Each blade of our vertical-axis wind turbine hangs on two arms. This is the lower one, which joins the blade to the underside of the turning generator housing.

Datums are the rotor's axis and that underside. Three arms share it, 120° apart. Each gets two M6 threads on an 84 mm circle, 30° to either side of its centreline. Round each thread an 8 mm hollow dowel stands 3 mm proud. A fixed neck, 47 mm across, stands on the axis.

The blade's pad faces inward, 255 mm out, turned 6° from square to the arm, anticlockwise seen from above. Its two M6 bolts are 29 mm apart, on a line 15.7 mm below the underside. A nib, 6.3 mm wide and 2.5 mm high, stands midway, 7.6 mm below that line, so the blade fits only one way up.

At 900 rpm we estimate a 2.7 kN pull and 97 N m in the arm's plane at its root. It works in driving rain, -30 to 50 °C. Annual quantity: 9,000.

A flat strip with its end bent down reaches both faces in one piece, and at 9,000 a year stamping pays. It is 3.42 mm thick, 62 mm wide at the root and 50 mm at the tab.

The pull acts 14 mm below the strip's middle. If the blade didn't steady the tab, the bend would see 2,700 × 14 / 97.5 mm³ = 388 MPa. That is beyond S355, so I use C45, hardened after bending to yield near 675 MPa. Zinc flake and powder keep off rust.

At the root, the moment and the pull load one screw position with 97 / 0.042 + 1,350 = 3.7 kN, far more than an M6's friction. So both holes are 8.2 mm eyes that fit over the dowels. The section through them sees about 92 MPa.

The root is pointed, so three arms close to a ring, and cut to 25 mm radius, 1.5 mm clear of the neck. The tab is skewed 6° to lie flat on the pad, and a 7.5 mm notch in its end admits the nib.

The model, in FreeCAD:

```python
"""Lower arm: origin on the rotor's axis in the middle of the strip, Z up; the housing's underside is at z = 1.71."""

import math
import FreeCAD as App
import Part
from FreeCAD import Vector

M6_HOLE_D = 6.6
HUB_CIRCLE = 84
HUB_SCREWS = 6
ARM_START = 180 / HUB_SCREWS  # each arm lies between two screws
DOWEL_D = 8
ARM_EYE_D = DOWEL_D + 0.2  # with room for the quench and the zinc
LOWER_ARM_T = 3.42
ARM_ROOT_W, ARM_TIP_W, ARM_GAP = 62, 50, 1
LOWER_ARM_BORE = 50
TAB_END, TAB_CORNER, BOLT_PITCH = 9, 4, 29  # the tab ends this far past its bolts
TAB_NOTCH_W, TAB_NOTCH, TAB_NOTCH_R = 7.5, 5, 2.5  # in the end of the lower tab
REACH, SKEW, BEND, OFFSET = 255, 6, 6.5, 14
BLADES = 3


def polar(r, angle):
    return Vector(r * math.cos(math.radians(angle)), r * math.sin(math.radians(angle)), 0)


def lean(height, angle):
    return height * math.tan(math.radians(angle))


def tab_plane():
    """The outer face of the arm's tab, between its bolts, in the arm's coordinates: Z points into the blade, Y up."""
    axes = App.Rotation(polar(1, 90 + SKEW), Vector(0, 0, 1), polar(1, SKEW), "ZXY")
    return App.Placement(Vector(REACH, 0, -OFFSET), axes)


def arm_tip():
    """Level, with its origin in the tab's outer face and X square to it."""
    return App.Placement(Vector(REACH, 0, 0), App.Rotation(Vector(0, 0, 1), SKEW))


def dowel_eyes():
    return [polar(HUB_CIRCLE / 2, s * ARM_START) for s in (-1, 1)]


def arm_flat():
    """From the root to the start of the bend."""
    t = LOWER_ARM_T
    corner = ARM_GAP + lean(ARM_ROOT_W / 2, 90 - 180 / BLADES)
    end = [arm_tip().multVec(Vector(-BEND - t, s * ARM_TIP_W / 2, 0)) for s in (-1, 1)]
    root = Vector(ARM_GAP, 0, 0)
    outline = Part.makePolygon(
        [root, Vector(corner, -ARM_ROOT_W / 2, 0), *end, Vector(corner, ARM_ROOT_W / 2, 0), root]
    )
    flat = Part.Face(outline).extrude(Vector(0, 0, t)).translated(Vector(0, 0, -t / 2))

    # turned so that the bore's seam lies clear of the arm
    bore = Part.makeCylinder(LOWER_ARM_BORE / 2, 2 * t, Vector(0, 0, -t))
    flat = flat.cut(bore.rotated(Vector(0, 0, 0), Vector(0, 0, 1), 180))
    corners = [e for e in flat.Edges if e.BoundBox.ZLength > t / 2 and e.CenterOfMass.x < corner + 1]
    flat = flat.makeFillet(2, corners)

    eyes = [Part.makeCylinder(ARM_EYE_D / 2, 2 * t, p - Vector(0, 0, t)) for p in dowel_eyes()]
    return flat.cut(eyes)


def arm_tab():
    """The bend and the tab, in the coordinates of the arm's tip."""
    t, half, outside = LOWER_ARM_T, LOWER_ARM_T / 2, BEND + LOWER_ARM_T
    knee, end = BEND + half, OFFSET + TAB_END
    c = math.cos(math.radians(45))

    def point(x, z):
        return Vector(x, -ARM_TIP_W / 2, z)

    profile = Part.Wire([
        Part.Arc(
            point(-outside, half), point(-outside + outside * c, -knee + outside * c), point(0, -knee)
        ).toShape(),
        Part.makeLine(point(0, -knee), point(0, -end)),
        Part.makeLine(point(0, -end), point(-t, -end)),
        Part.makeLine(point(-t, -end), point(-t, -knee)),
        Part.Arc(
            point(-t, -knee), point(-outside + BEND * c, -knee + BEND * c), point(-outside, -half)
        ).toShape(),
        Part.makeLine(point(-outside, -half), point(-outside, half)),
    ])
    tab = Part.Face(profile).extrude(Vector(0, ARM_TIP_W, 0))
    corners = [e for e in tab.Edges if e.CenterOfMass.z < -end + 0.01 and abs(e.Length - t) < 0.01]
    return tab.makeFillet(TAB_CORNER, corners)


def tab_cuts():
    """The bolt holes and the notch, in the coordinates of the tab's plane."""
    t = LOWER_ARM_T
    holes = [
        Part.makeCylinder(M6_HOLE_D / 2, 2 * t, Vector(s * BOLT_PITCH / 2, 0, -1.5 * t)) for s in (-1, 1)
    ]
    notch = Part.makeBox(
        TAB_NOTCH_W, 2 * TAB_NOTCH, 2 * t, Vector(-TAB_NOTCH_W / 2, -TAB_END - TAB_NOTCH, -1.5 * t)
    )
    notch = notch.makeFillet(TAB_NOTCH_R, [e for e in notch.Edges if e.BoundBox.ZLength > t])
    return holes + [notch]


arm = arm_flat().fuse(arm_tab().transformed(arm_tip().toMatrix())).removeSplitter()
arm = arm.cut([s.transformed(tab_plane().toMatrix()) for s in tab_cuts()])

result = arm.removeSplitter()
Part.show(result)
```
